Two posts form the lowest metre of a take-apart mast, up which a print carriage rolls. No piece may exceed 1.2 m, and the next post stands on top at 1,000 mm. The yearly need is 600.

From the post's axis and foot:
- The foot stands on an 8 mm deck with a 9 mm hole on the axis, reached from below.
- Carriage rollers run along the outer side, their axes 29.4 mm from the post's. They are 24 mm in diameter, with a 6 mm rim and 45 degree flanks, and press with up to 55 N. They must also be held sideways.
- Cross ties are fixed by M6 screws to one side, at heights still to be set.
- Flat bars, 16 x 5 mm, join it to the next post on two sides.
- Belt tension presses down with up to 600 N.

Rollers, ties and joining bars all want a groove along the post, so a 40 x 40 extruded profile with a slot in each side does all three jobs. A plain tube would need a separate track and drilled fixings.

The slots are 8.2 mm wide. Their mouths are bevelled 1.5 mm at 45 degrees, which matches the rollers' flanks: the rim dips in 2.6 mm and the bevels hold it sideways. Behind 3 mm lips the slot widens to 20 mm, enough for M6 slot nuts at any height and for the 16 mm bars.

The section has about 520 mm², so 600 N gives little more than 1 MPa.

The profile is sawn to 1,000 mm. Its 6.8 mm core is already the drill size for M8, so the foot is only tapped, 25 mm deep, for a screw through the deck. Anodising gives the rollers a hard running face.

CAD program (FreeCAD, mm):

```python
"""Lower upright."""

import FreeCAD as App
import Part
from FreeCAD import Vector

BOTH = (-1, 1)
PROFILE, SLOT_W, SLOT_LIP, SLOT_VEE, SLOT_FLOOR, SLOT_ROOM, CORE_D = 40, 8.2, 3, 1.5, 6, 20, 6.8  # 40 x 40, slot 8
HALF = PROFILE / 2
STAGE = 1000
FOOT_THREAD = 25


def profile_outline():
    """Corners of the mast profile: four T slots with vee mouths for the rollers."""
    lip, room, floor = HALF - SLOT_LIP, SLOT_ROOM / 2, SLOT_FLOOR - 1.5
    half = [(HALF, HALF - 1), (HALF, SLOT_W / 2 + SLOT_VEE), (HALF - SLOT_VEE, SLOT_W / 2), (lip, SLOT_W / 2), (lip, room), (SLOT_FLOOR + room - floor, room), (SLOT_FLOOR, floor)]
    side = [(u, -v) for u, v in half] + half[::-1]
    return [Vector(u * c - v * s, u * s + v * c, 0) for c, s in ((1, 0), (0, 1), (-1, 0), (0, -1)) for u, v in side]


def profile_voids(length):
    a, b = SLOT_ROOM / 2 + 1.7, HALF - 1.7
    return [Part.makeBox(b - a, b - a, length, Vector(min(s * a, s * b), min(t * a, t * b), 0)) for s in BOTH for t in BOTH]


def mast_profile(length):
    outline = profile_outline()
    section = Part.Face(Part.makePolygon(outline + outline[:1]))
    mast = section.extrude(Vector(0, 0, length))
    for void in profile_voids(length):
        mast = mast.cut(void)
    return mast.cut(Part.makeCylinder(CORE_D / 2, length))


result = mast_profile(STAGE).cut(Part.makeCylinder(8 / 2, FOOT_THREAD))
Part.show(result)
```
